In a 3 kW induction heater, 16 A at 1 MHz passes through two capacitors side by side on its way to the heating head. This part joins their lower ends to the head's lead and carries them.

- Datum: midway between the capacitors, x along the pair.
- Capacitors: 50 g each, 30 mm across, standing on the part at x = -18 and 18 mm. Each has a flat terminal face of 12 mm with an M4 thread.
- Below the part: two insulating posts of 16 mm diameter with M4 threads, at x = 0 and 38 mm.
- Lead: an M4 ring terminal on top at x = -42 mm. Its screw goes into an M4 nut soldered under the part, where no spanner can swing.
- A second such pair, at up to 200 V against this one, has its axis 42 mm to the side. Keep at least 10 mm of air between the two conductors.
- An earthed steel wall stands at x = 64 mm.
- Ventilated cabinet, some flux fumes.
- 400 a year.

At 1 MHz the current keeps to a skin of about 0.066 mm in copper, so the strap's width counts and its thickness hardly does. The narrowest stretch, towards the lead, is 16 mm wide and carries 16 / (2 x 16 x 0.066) = 7.6 A/mm². The 1.52 mm sheet is there to carry the capacitors.

Capacitors, posts and ring terminal all meet it in parallel planes, so it stays flat and needs no bend. Round the capacitors it is 24 mm wide, which gives their 12 mm terminals full contact and leaves 42 - 24 = 18 mm of air to the second pair. Five 4.5 mm holes for M4 lie on one line, and the ends are round.

It is laser cut, because 400 a year do not pay for a press tool. Tumbling takes off the burrs, and 8 µm of silver keeps copper oxide out of the bolted contacts.

The model, in OpenSCAD:

```openscad
// Lower strap. The head's side of a row, with an ear for its lead.

$fn = 96;
eps = 0.01;

CLEAR_M4 = 4.5;  // ISO 273 medium
T = 1.52;  // copper sheet
BANK_PITCH = 36;
STRAP_W = 24;
STRAP_TAIL_W = 16;
BANK_EAR_X = -42;
PILLAR_XS = [0, 38];
SIDES = [1, -1];
BLOCKING_CAP_XS = [for (s = SIDES) s * BANK_PITCH / 2];

// Slot along x, its end arcs centred on x1 and x2
module slot(x1, x2, w) {
    hull()
        for (x = [x1, x2])
            translate([x, 0]) circle(d = w);
}

module strap() {
    difference() {
        linear_extrude(T)
            union() {
                slot(-BANK_PITCH / 2, BANK_PITCH / 2, STRAP_W);
                slot(BANK_EAR_X, PILLAR_XS[1], STRAP_TAIL_W);
            }
        for (x = concat(BLOCKING_CAP_XS, PILLAR_XS, [BANK_EAR_X]))
            translate([x, 0, -eps]) cylinder(d = CLEAR_M4, h = T + 2 * eps);
    }
}

strap();
```
